Join the two motors of a drone's pan and tilt mount. The pan motor's turning face looks down; take its centre as zero. The tilt motor's fixed face is upright, 66 to one side of the pan axis, with its axis level and 81 below zero. The motor sits on the side toward the pan axis.

Both motors are 56 across, with a 12 mm hollow shaft and M3 threads at the corners of a 20 mm square. A 2.5 mm lead comes down through the pan shaft and must enter the tilt shaft from its outer end. Rubber grommets for 3 mm sheet keep it off the edges: they fit 12 mm holes at the shafts and an 8 mm hole where it crosses the arm.

The payload hangs centred under the pan axis: 3 kg, with jolts of 5 g, so 150 N. Outdoors, wet; 120 a year.

With the payload balanced on one motor, a single arm reaches it, and a second bearing on the far side would add mass and width. Its shape is then a strip bent once through a right angle: laser-cut 6061, 3 mm thick and 46 wide, anodised.

6061-T6 can crack in a tight bend, so I roll it to an inside radius of 24, eight times its thickness. That still leaves flat seats for both motors. The ends are round about the motors' axes. Each has a 12 mm hole for the shaft and four 3.4 holes for the screws.

The lead crosses to the outside through an 8 mm hole, 41 below the pan motor's face and clear of the tilt motor's rim. That is the weakest section. 150 N at 67.5 mm makes 10.1 N m; over 57 mm³ it is about 178 MPa, below the yield of about 240.

CAD program (FreeCAD, mm):

```python
"""Yoke. One arm, from the pan motor's face at z = 0 to the tilt motor."""

import math

import FreeCAD as App
import Part
from FreeCAD import Vector

X = Vector(1, 0, 0)
Z = Vector(0, 0, 1)
CLEAR = {2: 2.4, 3: 3.4, 4: 4.5, 5: 5.5}
PLATE, DECK = 2, 20  # plate thickness; distance of the drone's two frame plates from the plane of its arms
TOP = DECK + PLATE
DAMPER_H = 15
TILT_Z = -218
PAYLOAD_POST_L = 70
GIMBAL_H = 26
GIMBAL_BORE = 12
GIMBAL_SCREW = 10
PAYLOAD_Z = -TOP - PAYLOAD_POST_L
DAMPER_PLATE_Z = PAYLOAD_Z - PLATE - DAMPER_H
YOKE_Z = DAMPER_PLATE_Z - PLATE - GIMBAL_H
YOKE_T, YOKE_W, YOKE_BEND, YOKE_WIRE = 3, 46, 24, (-41, 8)
CAN_PAD = (33, 40, 30)
YOKE_X = CAN_PAD[1] + GIMBAL_H


def corners(x, y, about=(0, 0)):
    return [(about[0] + a, about[1] + b) for a in (-x, x) for b in (-y, y)]


def rod(point, way, d, length):
    """A round boss or bore."""
    return Part.makeCylinder(d / 2, length, Vector(*point), way)


def bent(thickness, radius, start, end, width):
    """A bent sheet with its outer faces at x = -YOKE_X - thickness and z = 0."""
    outer = radius + thickness
    cx, cz = radius - YOKE_X, -outer
    y = -width / 2
    k = math.sqrt(0.5)
    a, b = Vector(start, y, 0), Vector(cx, y, 0)
    c, d = Vector(cx - outer, y, cz), Vector(cx - outer, y, end)
    e, f = Vector(cx - radius, y, end), Vector(cx - radius, y, cz)
    g, h = Vector(cx, y, -thickness), Vector(start, y, -thickness)
    section = Part.Wire([
        Part.LineSegment(a, b).toShape(),
        Part.Arc(b, Vector(cx - outer * k, y, cz + outer * k), c).toShape(),
        Part.LineSegment(c, d).toShape(),
        Part.LineSegment(d, e).toShape(),
        Part.LineSegment(e, f).toShape(),
        Part.Arc(f, Vector(cx - radius * k, y, cz + radius * k), g).toShape(),
        Part.LineSegment(g, h).toShape(),
        Part.LineSegment(h, a).toShape(),
    ])
    return Part.Face(section).extrude(Vector(0, width, 0))


GIMBAL_SCREWS = corners(GIMBAL_SCREW, GIMBAL_SCREW)
YOKE_DROP = YOKE_Z - TILT_Z


def yoke_end(length):
    """A leg of the yoke round a motor's axis at the origin, running length toward -x."""
    r = YOKE_W / 2
    a, b = Vector(0, -r, 0), Vector(0, r, 0)
    c, d = Vector(-length, r, 0), Vector(-length, -r, 0)
    outline = Part.Wire([
        Part.Arc(a, Vector(r, 0, 0), b).toShape(),
        Part.LineSegment(b, c).toShape(),
        Part.LineSegment(c, d).toShape(),
        Part.LineSegment(d, a).toShape(),
    ])
    leg = Part.Face(outline).extrude(Z * YOKE_T)
    bores = [rod((0, 0, -1), Z, GIMBAL_BORE, YOKE_T + 2)]
    bores += [rod((x, y, -1), Z, CLEAR[3], YOKE_T + 2) for x, y in GIMBAL_SCREWS]
    return leg.cut(bores)


bend = YOKE_BEND + YOKE_T
part = bent(YOKE_T, YOKE_BEND, bend - YOKE_X, -bend - 1, YOKE_W)

pan_leg = yoke_end(YOKE_X - bend).translated(Vector(0, 0, -YOKE_T))
tilt_place = App.Placement(
    Vector(-YOKE_X - YOKE_T, 0, -YOKE_DROP),
    App.Rotation(Vector(0, 1, 0), 90),
)
tilt_leg = yoke_end(YOKE_DROP - bend - 1).transformed(tilt_place.toMatrix())

part = part.multiFuse([pan_leg, tilt_leg]).removeSplitter()
part = part.cut(rod((-YOKE_X + 1, 0, YOKE_WIRE[0]), -X, YOKE_WIRE[1], YOKE_T + 2))

result = part
Part.show(result)
```
